A small robot's slide finds its zero when a piece on its moving block interrupts the light beam of a slotted sensor; 600 of these pieces are needed a year, for dry indoor use. Measure from the edge where the block's end face meets its side face, level with the middle of the slot: two M3 threads in the side face lie 4 and 12 mm back from the end and 7 mm down, and at zero the beam is 14 mm beyond the end face, in a slot 6 mm high that opens toward the side face's plane and runs from 1 to 7 mm inward of it. The block can overrun zero by 8 mm toward a wall that is then 9 mm away, with only a 7 mm hole in it, centred 3.5 mm inward and level with the slot, and there is 7 mm free outside the side face.

The threads are in an upright face and the slot lies flat, so the piece needs one right-angle bend. It carries no load: 1 mm steel sheet, laser cut, bent once and zinc plated, is enough.

The screwed plate is 9 mm high and lies outside the block. It runs 8 mm past the end face, which leaves 1 mm to the wall at full overrun. The bent lug is 7 mm long and starts 1 mm clear of the block's end.

From it a vane reaches out to 14 mm, where its tip meets the beam at zero. The vane spans 1.5 to 6 mm inward, so it stays 1 mm off the slot's floor and has 2.5 mm above and below. At full overrun its tip enters the wall's hole by 5 mm; at 4.5 mm wide it passes freely.

The model, in CadQuery:

```python
"""Flag. Steel vane that passes through the home sensor's slot."""

import cadquery as cq

CLEARANCE = {3: 3.4, 4: 4.5, 5: 5.5, 6: 6.6, 8: 9.0}
OVERRUN = 2
BUFFER_L = 15
SENSOR_T = 6
FLAG_T = 1
FLAG_HOLES = [(4, -7), (12, -7)]  # x, z
FLAG_REACH, FLAG_VANE = BUFFER_L + OVERRUN - SENSOR_T / 2, (1.5, 6)  # the wall carries the sensor, 6 thick, and a rubber buffer, 15 long, which the block meets 2 after zero

# Mounting plate
plate = (
    cq.Workplane("XY")
    .box(16.5 + 8, FLAG_T, 11.5 - 2.5, centered=False)
    .translate((-8, -FLAG_T, -11.5))
    .edges("|Y and (>X or <Z)")
    .fillet(1)
    .faces("<Y")
    .workplane(origin=(0, 0, 0))
    .pushPoints(FLAG_HOLES)
    .hole(CLEARANCE[3])
)

# Bent tab, drawn in y, z
fold = (
    cq.Workplane("YZ", origin=(-8, 0, 0))
    .polyline([
        (FLAG_VANE[1], FLAG_T / 2),
        (-FLAG_T, FLAG_T / 2),
        (-FLAG_T, -2.5),
        (0, -2.5),
        (0, -FLAG_T / 2),
        (FLAG_VANE[1], -FLAG_T / 2),
    ])
    .close()
    .extrude(7)
    .edges("|X and <Y and >Z")
    .fillet(2 * FLAG_T)
    .edges(cq.selectors.NearestToPointSelector((-4.5, 0, -FLAG_T / 2)))
    .fillet(FLAG_T)
)

# Vane that reaches into the sensor
vane = (
    cq.Workplane("XY")
    .box(FLAG_REACH - 8, FLAG_VANE[1] - FLAG_VANE[0], FLAG_T, centered=False)
    .translate((-FLAG_REACH, FLAG_VANE[0], -FLAG_T / 2))
)

flag = plate.union(fold).union(vane)

result = flag
```
